- Closes the open underside of a gripper, so that nobody's finger gets into the rack and pinion. The moving fingers hang below it.
- Datum: the pinion's axis; depths from the underside of the gripper's base plate.
- The shell's mouth is 190 x 78 mm inside, with 5 mm corner radii.
- Each finger hangs on four sleeves, 5 mm across, at ±8 and ±7.5 mm round the jaw's middle. The jaws' middles are at (47, 25) and (-47, -25) and travel ±20 mm along x.
- The jaws' undersides are at 16 mm; the fingers begin at 22.
- Four posts with M3 threads end at 18 mm, at (-75, 28), (-25, 28), (75, -28) and (25, -28).
- The teeth mesh at (0, ±10).
- 20 a year.

Only 6 mm lies between jaws and fingers, so the cover is a flat sheet: 2 mm of 5052, laser-cut and powder-coated. On the posts it fills 18 to 20 mm of depth, which leaves 2 mm to the jaws and 2 mm to the fingers.

Its outline of 189 x 77 mm keeps 0.5 mm to the shell all round. Each pair of sleeves in line shares one slot. The sleeves' centres sweep from 19 to 75 mm, so four slots serve all eight sleeves. They are 6 mm wide, 0.5 mm clear on each side of a sleeve. ISO 13857 asks for 10 mm of distance behind a slot that wide, and the nearest one ends about 17 mm from the meshing teeth.

One wide opening per jaw would be simpler to cut, but would let a finger in. The screw heads stand 1.65 mm proud, which is harmless because the posts lie beside the fingers' paths.

The part in FreeCAD (millimetres):

```python
"""Mouth cover. Shuts racks and pinion in. Only the fingers' sleeves pass it, in slots too narrow for a finger tip to reach the meshing teeth (ISO 13857).
The origin is on the pinion's axis, at the outer face, 20 mm below the underside of the gripper's base plate; z points up to that plate."""

import FreeCAD as App
import Part
from FreeCAD import Vector

Z = Vector(0, 0, 1)
SIDES = (-1, 1)
QUARTERS = ((1, 1), (-1, 1), (-1, -1), (1, -1))
CLEARANCE = {2.5: 2.9, 3: 3.4, 4: 4.5, 5: 5.5, 6: 6.6, 8: 9.0}
SHELL = dict(mouth=(196, 84), wall=3, corner=8)
JAW = dict(x=47, y=25, travel=20, holes=(8, 7.5))
MOUTH_COVER = dict(thick=2, posts=((-75, 28), (-25, 28)), slot=6)
over = 0.3


def clear(at, along, m, depth):
    """A clearance hole for a screw."""
    return Part.makeCylinder(CLEARANCE[m] / 2, depth + 2 * over, at - along * over, along)


def pad(length, width, z0, z1, r):
    box = Part.makeBox(length, width, z1 - z0, Vector(-length / 2, -width / 2, z0))
    return box.makeFillet(r, [e for e in box.Edges if e.BoundBox.ZLength > (z1 - z0) / 2])


def slot(x, y, spacing, width, z0, z1):
    """A slot along x, sized by the distance between the centres of its ends."""
    a, r = spacing / 2, width / 2
    wire = Part.Wire([
        Part.LineSegment(Vector(x - a, y - r, z0), Vector(x + a, y - r, z0)).toShape(),
        Part.Arc(Vector(x + a, y - r, z0), Vector(x + a + r, y, z0), Vector(x + a, y + r, z0)).toShape(),
        Part.LineSegment(Vector(x + a, y + r, z0), Vector(x - a, y + r, z0)).toShape(),
        Part.Arc(Vector(x - a, y + r, z0), Vector(x - a - r, y, z0), Vector(x - a, y - r, z0)).toShape(),
    ])
    return Part.Face(wire).extrude(Vector(0, 0, z1 - z0))


COVER_POSTS = [Vector(x, y, 0) * s for x, y in MOUTH_COVER["posts"] for s in SIDES]

inset, t = SHELL["wall"] + 0.5, MOUTH_COVER["thick"]
part = pad(SHELL["mouth"][0] - 2 * inset, SHELL["mouth"][1] - 2 * inset, 0, t, SHELL["corner"] - SHELL["wall"])
slots = [
    slot(a * JAW["x"], a * JAW["y"] + b * JAW["holes"][1], 2 * (JAW["holes"][0] + JAW["travel"]), MOUTH_COVER["slot"], -over, t + over)
    for a, b in QUARTERS
]
part = part.cut(slots + [clear(p, Z, 3, t) for p in COVER_POSTS])

result = part
Part.show(result)
```
